- Job: left wall of the wide upper hull of a tracked carrier, over the track. It takes 5.4 kN of payload from the deck.
- Positions are (x, z) from the sprocket axis and the floor, x rearward.
- Deck top at z = 834, nose face at x = -500, joined by a 45° slope from (-428, 834) to (-500, 762). Floor at z = 632. Behind, a battery box starts at (192, 632) and leans 18.5° rearward.
- The track's tread turns at 185 mm radius about (0, 437).
- Socket for a capped ring at (-336, 654): 170 mm bore, in which the ring's pilot seals with an O-ring, 24 M4 on a 194 mm circle.
- Camera at (-11, 729): barrel threaded M24 × 1.5, screwed into the wall from inside; bezel with six M4 on a 56 mm circle.
- Lamp at (140, 730): four M4 at 70 × 72 mm and a cable.
- Guard rail foot at (-410, 799), held by an M10 from inside.
- Neighbouring plates are aluminium; the joints must be tight to IP67. 12 a year.

Thirty-four M4 threads have to sit in a wall that keeps water out, and that sets the thickness. In 10 mm plate I can tap 6.1 mm deep, with the core drill stopping at 7.5, and still have 2.5 mm closed behind. 5052 welds to the neighbouring aluminium, and the laser cuts the outline without tooling.

The lower edge can't be straight. It dips round the ring's socket at 108 mm radius, leaving 23 mm of plate beside the bore, and arches over the sprocket at 243 mm, 58 mm clear of the tread. Above the arch 154 mm of wall remains, or 130 mm less the camera's hole, so 5.4 kN gives under 5 MPa of shear even before the others share it.

The socket is bored and tapped after welding, since the ring's pilot and O-ring need a round hole; its mouth has a 1 mm chamfer. The lamp's cable gets a 14 mm hole and the rail's screw an 11 mm one. The camera's hole is tapped M24 × 1.5 right through; the program draws it at the thread's full 24 mm. Outer edges are rounded to 4 mm, and one panel is sunk 1.5 mm.

CAD program (FreeCAD, mm):

```python
"""Upper side left, drawn flat: X and Y are the brief's x and z, and Z runs outward from the wall's inner face."""

import math
import FreeCAD as App
import Part
from FreeCAD import Vector

SIDES = (-1, 1)
PITCH = {3: 0.5, 4: 0.7, 5: 0.8, 6: 1, 8: 1.25, 10: 1.5, 12: 1.75, 20: 2.5, 30: 3.5}
CLEAR = {3: 3.4, 4: 4.5, 5: 5.5, 6: 6.6, 8: 9, 10: 11, 12: 13.5, 20: 21, 30: 33}
BREAK = 0.4  # of cut edges that a hand meets
WALL_THREAD = 6.1  # of the blind M4 holes in the hull
WALL, SKIN, SKIN_BEND, WALL_BEND = 10, 6, 10, 15
NOSE_X = -500
SPONSON_Z = 632
DECK_Z = 834
GLACIS = 72
EDGE_R, PANEL_DEPTH, PANEL_R = 4, 1.5, 12
ARCH_R, ARCH_ANGLE = 243, 32
SOCKET_AT, SOCKET_R, SOCKET_ANGLE = (-336, 654), 108, 68
BOX_AT, BOX_TILT = (192, SPONSON_Z), 18.5
SOCKET_BORE, SOCKET_PCD, SOCKET_SCREWS = 170, 194, 24
PORT_PCD = 56
CAMERA_D = 24
SIDE_PORT = (-11, 729)
SIDE_LAMP = (140, 730)
LAMP_SCREWS = (70, 72)
LEAD_HOLE = 14
RAIL_Z = (679, 799, 920)
FRONT_STANDOFF = (-410, RAIL_Z[1])
DRIVE_AT = (0, 437)


def polar(radius, degrees, about=(0, 0)):
    return about[0] + radius * math.cos(math.radians(degrees)), about[1] + radius * math.sin(math.radians(degrees))


def circle_of(diameter, count, about):
    return [polar(diameter / 2, 360 * i / count, about) for i in range(count)]


def corners_of(length, width, about):
    return [(about[0] + a * length / 2, about[1] + b * width / 2) for a in SIDES for b in SIDES]


def outline(points, radius=0, z=0):
    """A face at height z through corners (x, y) or (x, y, radius)."""
    places = [Vector(p[0], p[1], z) for p in points]
    corners = []
    for i, p in enumerate(points):
        at = places[i]
        a = (at - places[i - 1]).normalize()
        b = (places[(i + 1) % len(points)] - at).normalize()
        size = p[2] if len(p) > 2 else radius
        half = a.getAngle(b) / 2
        back = size * math.tan(half)
        middle = at + (b - a).normalize() * (size * (1 / math.cos(half) - 1))
        corners.append((at - a * back, middle, at + b * back))
    edges = []
    for (start, middle, end), (following, _, _) in zip(corners, [*corners[1:], corners[0]]):
        if (end - start).Length > 1e-6:
            edges.append(Part.Arc(start, middle, end).toShape())
        if (following - end).Length > 1e-6:
            edges.append(Part.LineSegment(end, following).toShape())
    return Part.Face(Part.Wire(edges))


def hole(diameter, at):
    """A hole right through the wall."""
    return Part.makeCylinder(diameter / 2, 3 * WALL, Vector(at[0], at[1], -WALL))


def blind(diameter, depth, at):
    return Part.makeCylinder(diameter / 2, depth, Vector(at[0], at[1], WALL - depth))


def tapped(size, depth, at):
    """A blind thread, with the core drilled two pitches deeper."""
    pitch = PITCH[size]
    core = blind(round(size - pitch + 0.001, 1), depth + 2 * pitch, at)
    return blind(size, depth, at).fuse(core)


def flat_at(part, z):
    """The largest flat face at that height."""
    return max((f for f in part.Faces if abs(f.CenterOfMass.z - z) < 1e-4), key=lambda f: f.Area)


def rounds_of(part, diameter, z):
    """The circular edges of that diameter at that height."""
    return [e for e in part.Edges if isinstance(e.Curve, Part.Circle)
            and abs(2 * e.Curve.Radius - diameter) < 1e-4 and abs(e.Curve.Center.z - z) < 1e-4]


def box_front(z):
    return BOX_AT[0] + (z - BOX_AT[1]) * math.tan(math.radians(BOX_TILT))


def wave(centre, radius, angle, way, root):
    """Three corners that lead the sponson floor round a circle: below it (way -1) or over it (1)."""
    apex = centre[1] + way * radius / math.cos(math.radians(angle))
    half = abs(apex - SPONSON_Z) / math.tan(math.radians(angle))
    return [(centre[0] - half, SPONSON_Z, root), (centre[0], apex, radius), (centre[0] + half, SPONSON_Z, root)]


NOSE_R, BELLY_R = WALL_BEND + WALL, SKIN_BEND + SKIN
NOSE_PATH = [(NOSE_X + GLACIS, DECK_Z, NOSE_R), (NOSE_X, DECK_Z - GLACIS, NOSE_R)]
SPONSON_PATH = [*wave(SOCKET_AT, SOCKET_R, SOCKET_ANGLE, -1, SKIN_BEND), *wave(DRIVE_AT, ARCH_R, ARCH_ANGLE, 1, BELLY_R), BOX_AT]


def sink_panel(side, panel):
    side = side.cut(outline(panel, PANEL_R, WALL - PANEL_DEPTH).extrude(Vector(0, 0, WALL)))
    face = flat_at(side, WALL)
    rim = [e for w in face.Wires if not w.isSame(face.OuterWire) for e in w.Edges]
    return side.makeChamfer(BREAK, rim)


def make_upper_side_left():
    top, round_port = DECK_Z - 22, [(*polar(56, angle, SIDE_PORT), 41) for angle in (132, 48)]
    panel = [(-272, top), (-190, 735, 140), (-185, 651), (-148, 651), (-100, 682, 120), (-46, 697), (-60, 725, 38), *round_port, (33, 725, 30), (22, 697, 10.5), (58, 692), (58, top)]
    side = outline([(NOSE_X, SPONSON_Z), *SPONSON_PATH, (box_front(DECK_Z), DECK_Z), *NOSE_PATH]).extrude(Vector(0, 0, WALL))
    side = side.makeFillet(EDGE_R, flat_at(side, WALL).OuterWire.Edges)
    side = sink_panel(side, panel)
    holes = [
        hole(SOCKET_BORE, SOCKET_AT),
        hole(CAMERA_D, SIDE_PORT),
        hole(LEAD_HOLE, SIDE_LAMP),
        hole(CLEAR[10], FRONT_STANDOFF),
    ]
    screws = [
        *circle_of(SOCKET_PCD, SOCKET_SCREWS, SOCKET_AT),
        *circle_of(PORT_PCD, 6, SIDE_PORT),
        *corners_of(*LAMP_SCREWS, SIDE_LAMP),
    ]
    side = side.cut(holes + [tapped(4, WALL_THREAD, at) for at in screws])
    return side.makeChamfer(1, rounds_of(side, SOCKET_BORE, WALL))


result = make_upper_side_left()
Part.show(result)
```
